Under each rear pair of rotors of a spraying drone hangs an atomizer, and this part holds it. From above comes a fixed hollow shaft with an M18 × 1 thread, 14 mm of which is free. The atomizer's top face must lie 150 mm below the shoulder where this part meets the shaft's nut, and 72 mm to one side, toward the body. The atomizer is 42 mm across and 62 mm tall, weighs about 190 g with its disc, and has M3 threads in its flanks 8 mm below its top. An 8 mm hose and a lead come down the shaft. The lead enters the atomizer's top, and the hose its outer flank. Spray chemicals run over everything, and 60,000 are needed a year.

The part has to reach down and sideways while it guides a hose and a lead. A closed, bent pipe couldn't be cored in a mould. I make the slanting part a channel with 2.5 mm walls, open on the side away from the body. The core can leave there, and so can the hose, right beside the atomizer's port. PA6-GF30 is stiff enough and doesn't corrode.

At the top, a round stem, which tapers from 25 mm at its root to 24 mm, is tapped M18 × 1 after moulding, 16 mm deep for the 14 mm of thread. At the bottom, a shallow cup with a 42.6 mm mouth takes the atomizer's upper 14 mm, and two cross holes take M3 screws. The lead passes through a 12 mm hole in the cup's roof.

A sideways jolt of 10 g on 190 g is 19 N. It acts about 35 mm below the atomizer's top, so 185 mm below the nut. That makes about 3.5 N m, or 4 MPa in the stem's 24 mm end round the thread. The open channel is weaker than the stem and needs a shake test.

The part in build123d (millimetres):

```python
"""Rear lance."""

from collections import namedtuple
from build123d import *

PITCH = {2: 0.4, 3: 0.5, 4: 0.7, 5: 0.8, 6: 1, 8: 1.25, 10: 1.5, 18: 1}  # ISO 261; M18 is fine
LANCE_D = 18
LANCE_THREAD = 14
LANCE_STEM, LANCE_DROP, LANCE_OFFSET, LANCE_WALL = (20, 40), (84, 150), 72, 2.5  # front, rear
LANCE_BOSS_D, LANCE_BOSS_Y = 15, 22  # a ring on each flank
ATOMIZER_D = 42
ADD = Mode.ADD
CUT = Mode.SUBTRACT
UP = (0, 0, 1)
DOWN = (0, 0, -1)
FORE = (-1, 0, 0)
RIGHT = (0, 1, 0)
BOTH = (1, -1)
Hole = namedtuple("Hole", "at along d depth tap ream", defaults=(0, False))  # tap: depth of the thread, whose size is d
Gate = namedtuple("Gate", "at out pull width depth")


def level(along, at):
    """The sketch plane across an axis. Its coordinates are (y, z), (x, z) or (x, y)."""
    return {"x": Plane.YZ.offset(at), "y": Plane.XZ.offset(-at), "z": Plane.XY.offset(at)}[along]


def facing(at, way, x_dir=None):
    """The place at a point whose z runs along way."""
    return Plane(at, x_dir=x_dir, z_dir=way).location


def spot(place, *point):
    return (place * Pos(*point)).position


def heading(place, way):
    return spot(place, *way) - place.position


def outline(points):
    """A polygon; a third number rounds that corner."""
    flat = [p[:2] for p in points]
    clockwise = sum(a[0] * b[1] - a[1] * b[0] for a, b in zip(flat, flat[1:] + flat[:1])) < 0
    with BuildSketch() as sketch:
        Polygon(*(flat[::-1] if clockwise else flat), align=None)
        for x, y, radius in (p for p in points if len(p) == 3):
            fillet(sketch.vertices().sort_by_distance((x, y, 0))[0], radius)
    return sketch.sketch


def symmetric(points):
    """Half an outline, and its mirror image across the first axis."""
    return points + [(p[0], -p[1], *p[2:]) for p in points[::-1] if p[1]]


def oblong(length, width, radius=0, spots=((0, 0),), angle=0):
    with BuildSketch() as sketch:
        with Locations(*spots):
            if radius:
                RectangleRounded(length, width, radius, rotation=angle)
            else:
                Rectangle(length, width, rotation=angle)
    return sketch.sketch


def discs(d, spots=((0, 0),)):
    with BuildSketch() as sketch:
        with Locations(*spots):
            Circle(d / 2)
    return sketch.sketch


def pad(sketch, start, end, draft=0, along="z", mode=ADD):
    """Extrudes a sketch from start to end along an axis; it narrows by the draft on its way."""
    plane = level(along, start)
    way = (level(along, end).origin - plane.origin).normalized()
    if way.dot(plane.z_dir) < 0:
        sketch, plane = sketch.mirror(Plane.XZ), Plane(plane.origin, plane.x_dir, way)
    faces = [f if f.normal_at().dot(way) > 0 else -f for f in (plane * sketch).faces()]
    return extrude(faces, abs(end - start), dir=way, taper=draft, mode=mode)


def turned(profile, place=Location(), mode=ADD):
    """Revolves (radius, height) points about the z of a place."""
    return revolve((place * (Plane.XZ * outline(profile))).faces(), Axis(place.position, heading(place, UP)), mode=mode)


def drill(holes):
    """Drilled holes with their points; threads stand at the major diameter."""
    tools = []
    for h in holes:
        r = (h.d - PITCH[h.d]) / 2 if h.tap else h.d / 2
        mouth = [(h.d / 2, -0.5), (h.d / 2, h.tap), (r, h.tap)] if h.tap else [(r, -0.5)]
        tools.append(turned([(0, -0.5), *mouth, (r, h.depth), (0, h.depth + 0.6 * r)], facing(h.at, h.along), Mode.PRIVATE))
    add(tools, mode=CUT)


def pebble(points, radius, mirrored=True):
    """A faceted body whose edges are rounded by radius about the given corners."""
    with BuildPart() as body:
        ConvexPolyhedron(symmetric(points) if mirrored else points)
        offset(amount=radius, kind=Kind.ARC)
    return body.part


def gate_land(gate):
    """The flat on a rim at which the gate is cut off"""
    extrude(facing(gate.at, gate.out, gate.pull) * oblong(gate.depth, gate.width), 1, dir=-Vector(gate.out))


def lance_channel(rear, inset=0):
    """The slanting part, or the room within it."""
    top, foot = -LANCE_STEM[rear], -LANCE_DROP[rear]
    sides = [(-9, 5, top - 11), (40, 8, top - 9.5), (-LANCE_OFFSET - 10, 9, foot + 13.4), (40, 13, foot + 10.4), (-LANCE_OFFSET - 10, 9, foot + 16)]
    ridge = [(-9.3, 0, top - 10.5), (40, 0, top - 9), (-LANCE_OFFSET - 10.5, 0, foot + 13), (40, 0, foot + 10), (-LANCE_OFFSET - 10.5, 0, foot + 16.3)]
    return pebble(sides + ridge, 12 - inset)


def lance_opening(rear, reach=80):
    """The channel is open toward the outside, where the hose leaves it."""
    top, foot = -LANCE_STEM[rear], -LANCE_DROP[rear]
    return outline([(16, top + 10), (16, top - 16), (26 - LANCE_OFFSET, foot + 8), (26 - LANCE_OFFSET, foot - 10), (reach, foot - 10), (reach, top + 10)])


def lance_bores(rear):
    """The stem's bore; and the atomizer's cup, with the way for its lead."""
    r = ATOMIZER_D / 2
    with BuildPart() as bores:
        pad(discs(16.8), 0, -LANCE_STEM[rear] - 5, 0.6)
        turned([(0, 6), (5.9, 6), (6, 0), (r + 0.1, 0), (r + 0.3, -14), (0, -14)], Pos(-LANCE_OFFSET, 0, -LANCE_DROP[rear]))
    return bores.part


def lance_holes(rear):
    return [Hole((0, 0, 0), DOWN, LANCE_D, LANCE_THREAD + 4, LANCE_THREAD + 2)] + [
        Hole((-LANCE_OFFSET, s * 24, -LANCE_DROP[rear] - 8), (0, -s, 0), 3.4, 4) for s in BOTH]


def lance_gate(rear):
    return Gate((-LANCE_OFFSET - ATOMIZER_D / 2 - 3, 0, -LANCE_DROP[rear]), FORE, RIGHT, 4, 2)


cast = False
rear = 1
cast = cast

boss = [(-LANCE_OFFSET / 2, -(LANCE_STEM[rear] + LANCE_DROP[rear]) / 2)]
with BuildPart() as body:
    add(lance_channel(rear))
    pad(discs(25), -LANCE_STEM[rear] - 6, 0, 0.6)
    turned([(0, -14), (ATOMIZER_D / 2 + 2.6, -14), (ATOMIZER_D / 2 + 2.9, 2.4), (0, 3.4)], Pos(-LANCE_OFFSET, 0, -LANCE_DROP[rear]))
    for s in BOTH:
        pad(discs(LANCE_BOSS_D, boss) - discs(LANCE_BOSS_D - 4, boss), s * (LANCE_BOSS_Y - 5), s * LANCE_BOSS_Y, 1.5, "y")
    add(lance_channel(rear, LANCE_WALL), mode=CUT)
    pad(lance_opening(rear), -40, 40, along="y", mode=CUT)
    add(lance_bores(rear), mode=CUT)
    gate_land(lance_gate(rear))
    if not cast:
        drill(lance_holes(rear))

result = body.part
```
